Each outrigger of a towed river boat needs a fin that keeps it straight and kicks up over snags. The datum is the pivot, which lies athwart.

- Pivot: a 9.9 mm steel bush. Springs press the fin's starboard face on a flat steel cheek with 1,300 N; the joint stays shut up to 19 N m of side moment.
- Lower stop: a shoulder screw, 8 in diameter with 16 under its 13 mm head, 9 aft of the pivot and 23 below. At rest on it the fin points 32° below level.
- Stowed: the fin swings up and over into a deck groove, 36 wide, whose floor is 35 below the pivot and ends 586 forward of it.

Design for a stream of 6 m/s at 14° of yaw, and years of reversing load. We need 300 a year.

A stiff blade would pry the joint open: 18 kPa on about 0.03 m² at a coefficient of 0.5 is 270 N, which about 0.25 m from the pivot makes 68 N m, far beyond 19 N m. So the blade has to bend and shed load. I choose acetal, 6 thick in the blade. At the root's 14 it would be (14/6)³, or 13 times, stiffer. I estimate 12 N m at the root, to be tested.

The root is thick for the bore and the stop notch. It thins between 30 and 105 from the pivot, on the port side only, so the starboard face stays flat on the cheek. The notch has a round bottom of R6 to keep its stress down, and lies under the stop screw's head.

The rounded tip is about 495 out, which leaves some 90 mm in the groove. I rout the fin from stress-relieved sheet: the flat face is skimmed first, then the other is cut down. Edges are rounded to R2.

The model, in CadQuery:

```python
"""Fin, lying on its starboard face at z = 0. The origin is on the pivot's axis; x runs toward the tip, z to port, and y is up when the fin trails level."""

import math
import cadquery as cq

FIN_DROP = 32
FIN_ROOT_R = 17
FIN_T, FIN_ROOT_T, FIN_TAPER, FIN_EDGE_R = 6, 14, (30, 105), 2  # it thins between these distances from the pivot
FIN_OUTLINE = [(82, -37, 90), (436, -52, 70), (514, 20, 14), (400, 29, 400), (50, 23, 200), (-25, 17, FIN_ROOT_R)]
STOP_AT = (9, -23)
STOP_D = 8
NOTCH_R, NOTCH_FLANK = 6, 24  # under the stop screw's head
FIN_BORE = 10


def outline(corners):
    """A face through corners (x, y, radius)."""
    face = cq.Sketch().polygon([c[:2] for c in corners + corners[:1]])
    for x, y, radius in corners:
        face = face.reset().vertices(cq.selectors.NearestToPointSelector((x, y, 0))).fillet(radius)
    return face.reset()


def polar(length, angle):
    """The vector of this length at an angle from x, in degrees."""
    return cq.Vector(length * math.cos(math.radians(angle)), length * math.sin(math.radians(angle)), 0)


def fin_outline():
    """The blade, with a round-bottomed notch that lands on the stop screw."""
    stop_angle = math.degrees(math.atan2(STOP_AT[1], STOP_AT[0])) + FIN_DROP
    inward = stop_angle + 90
    stop = polar(math.hypot(*STOP_AT), stop_angle)
    apex = stop + polar(STOP_D / 2 - NOTCH_R + NOTCH_R / math.sin(math.radians(NOTCH_FLANK)), inward)
    heel, lip = apex - polar(43, inward - NOTCH_FLANK), apex - polar(20, inward + NOTCH_FLANK)
    return outline([(heel.x, heel.y, FIN_ROOT_R), (apex.x, apex.y, NOTCH_R), (lip.x, lip.y, 5), *FIN_OUTLINE])


def fin_thickness(x):
    """The starboard face is flat; the port face falls from the root to the blade."""
    return FIN_ROOT_T + (FIN_T - FIN_ROOT_T) * min(max((x - FIN_TAPER[0]) / (FIN_TAPER[1] - FIN_TAPER[0]), 0), 1)


tip = max(FIN_OUTLINE)[0]
waste = (
    cq.Workplane("XZ")
    .polyline([*[(x, fin_thickness(x)) for x in (*FIN_TAPER, tip)], (tip, FIN_ROOT_T)])
    .close()
    .extrude(100, both=True)
)
bore = cq.Workplane("XY").circle(FIN_BORE / 2).extrude(FIN_ROOT_T)

result = (
    cq.Workplane("XY")
    .placeSketch(fin_outline())
    .extrude(FIN_ROOT_T)
    .cut(waste)
    .edges()
    .filter(lambda e: abs(e.tangentAt(0.5).z) < 0.5)  # all but the upright seams between the sides
    .fillet(FIN_EDGE_R)
    .cut(bore)
)
```
